Wanted: the nut that a finger's lead screw drives in a prosthetic hand. The screw is stainless, M3 × 0.5, greased, and moves the nut at up to 8.3 mm/s.

Datum is the crossing of the screw's axis with the nut's own. The nut lies in a cross slot of a 6.92 mm piston. The slot is 5 mm wide with round ends, and the nut slides 3.7 mm along it when the finger is knocked. On both sides of the piston, channels in the housing must keep the nut from turning; they are 5.34 mm high and 8.2 mm apart from floor to floor.

A coil spring of 5 mm outside diameter presses on the nut's front with 27 to 48 N and must stand 1.5 mm ahead of the datum. The screw pulls with 133 N and, after a knock, holds 250 N. Yearly need: 400, four to a hand.

A barrel fits the slot's round ends, so the pull spreads over a curved face instead of an edge. Its diameter is 4.94 mm, 0.06 mm under the slot.

At 7.8 mm long it stands 0.44 mm out of the piston on each side. Those ends run in the housing's channels and take the screw's torque, so the piston needs no key. Both ends are chamfered 0.2 mm.

The material is free-cutting brass C360: it runs well on a greased stainless screw and turns quickly. The barrel is turned in one chucking. The spring's seat is then spot-faced at 1.5 mm, 5.2 mm across, and the thread tapped through it in the same set-up, so the spring stands square to the screw.

That leaves 4 mm of thread, eight turns. With about 28 mm² in shear, 250 N gives 9 MPa. Strength is ample; the length serves wear.

CAD program (build123d, mm):

```python
"""Sliding nut. Its thread runs along x, and the spring stands in the spot face on +x."""

from build123d import *

FOLD_SPRING = (0.8, 5, 10, 20.3)
SHAFT_D = 3
SLIDING_NUT = (4.94, 7.8)
NUT_SEAT = 1.5
STOP_PLAY = 0.2
PISTONS = {"finger": (28, 6.2, FOLD_SPRING[1] + 0.2, 20.8), "thumb": (17, 2.5, 3.2, 13.7)}  # rear to pin, shoulder to pin, bore and its depth
UP = (0, 0, 1)
RIGHT = (1, 0, 0)
LEFT = (-1, 0, 0)


def turned(profile, at=(0, 0, 0), along=UP, mode=Mode.ADD):
    """Revolves a profile of (radius, height) about an axis."""
    frame = Plane(at, z_dir=along)
    revolve(Face(Wire.make_polygon([frame.from_local_coords((r, 0, z)) for r, z in profile])), Axis(at, along), mode=mode)


def hole(d, at, along, depth, lead=0.0, point=False):
    """A hole with a lead-in or countersink of that size a side, ending flat or in a drill's point."""
    mouth = [(d / 2 + lead, 0), (d / 2, lead)] if lead else [(d / 2, 0)]
    turned([(0, 0), *mouth, (d / 2, depth), (0, depth + 0.3 * d * point)], at, along, Mode.SUBTRACT)


(d, length), edge = SLIDING_NUT, STOP_PLAY
with BuildPart() as nut:
    turned([(0, -length / 2), (d / 2 - edge, -length / 2), (d / 2, edge - length / 2), (d / 2, length / 2 - edge), (d / 2 - edge, length / 2), (0, length / 2)])
    hole(PISTONS["finger"][2], (NUT_SEAT, 0, 0), RIGHT, d)
    hole(SHAFT_D, (NUT_SEAT, 0, 0), LEFT, d)

result = nut.part
```
